Each rod joint on the robot ends in a pin with a bearing on it, and I need the piece that closes it. There are five a robot, 5,000 a year.

Start from the pin's end face, which is 30 across. The bearing's inner ring, about 40 outside, ends 0.1 below it. The rod's eye ends 9.4 above it and is open there, 62 across. The eye swings; your piece does not.

An M12 socket screw, class 12.9, goes through your piece and holds it down with about 59 kN. On four joints it runs on through the pin into the link behind; on the fifth it ends in the pin. Its head is 18 across and 12 high. A push-in plastic cap, 3.5 thick, for a 21 mm counterbore hides it. The bearing has seals of its own, but dust and mop water should be kept off it. The fitter has to hold your piece still while tightening.

This piece is a washer under a very tight screw and a dust lid in one. The screw's head presses on a ring between 13 and 18 across, 122 mm², so 59 kN makes about 480 MPa. Mild steel would sink under that, so the cover is turned from 42CrMo4.

The floor under the head is 4.5 thick and sits straight on the pin's end, so it is squeezed and not bent. The hub is 38 across. It overlaps the bearing's inner ring and keeps it from walking off, yet takes no clamp load, thanks to the 0.1 mm gap.

A flange 72 across covers the 62 opening by 5 mm all round. Its underside is at 10.5, which leaves 1.1 mm to the swinging eye: close enough to keep dirt out without rubbing. The 21 counterbore is 16 deep and takes head and cap. Two 5 mm holes in the flange fit a pin spanner.

The part in OpenSCAD (millimetres):

```openscad
// Pin cover.

$fn = 180;

drill_point = 140;
eps = 0.01;

bore_d = 13;
recess_d = 21;
recess_z = 4.5;
spigot_d = 38;
flange_d = 72;
flange_bottom = 10.5;
flange_top = 17.5;
boss_d = 44;
height = 20.5;

spigot_chamfer = 0.5;
flange_chamfer = 2;
boss_chamfer = 1;
recess_chamfer = 0.5;

pin_pcd = 58;
pin_count = 2;
pin_d = 5;
pin_depth = 3;

// A blind hole with a drill point, going down from z = 0.
module drilled_hole(d, depth) {
    r = d / 2;
    point = r / tan(drill_point / 2);
    rotate_extrude()
        polygon([
            [0, -depth - point],
            [r, -depth],
            [r, eps],
            [0, eps]
        ]);
}

module body() {
    rotate_extrude()
        polygon([
            [bore_d / 2, 0],
            [spigot_d / 2 - spigot_chamfer, 0],
            [spigot_d / 2, spigot_chamfer],
            [spigot_d / 2, flange_bottom],
            [flange_d / 2, flange_bottom],
            [flange_d / 2, flange_top - flange_chamfer],
            [flange_d / 2 - flange_chamfer, flange_top],
            [boss_d / 2, flange_top],
            [boss_d / 2, height - boss_chamfer],
            [boss_d / 2 - boss_chamfer, height],
            [recess_d / 2 + recess_chamfer, height],
            [recess_d / 2, height - recess_chamfer],
            [recess_d / 2, recess_z],
            [bore_d / 2, recess_z]
        ]);
}

difference() {
    body();

    // a pin spanner holds it while its screw is tightened
    for (k = [0 : pin_count - 1])
        rotate([0, 0, 360 * k / pin_count])
            translate([pin_pcd / 2, 0, flange_top])
                drilled_hole(pin_d, pin_depth);
}
```
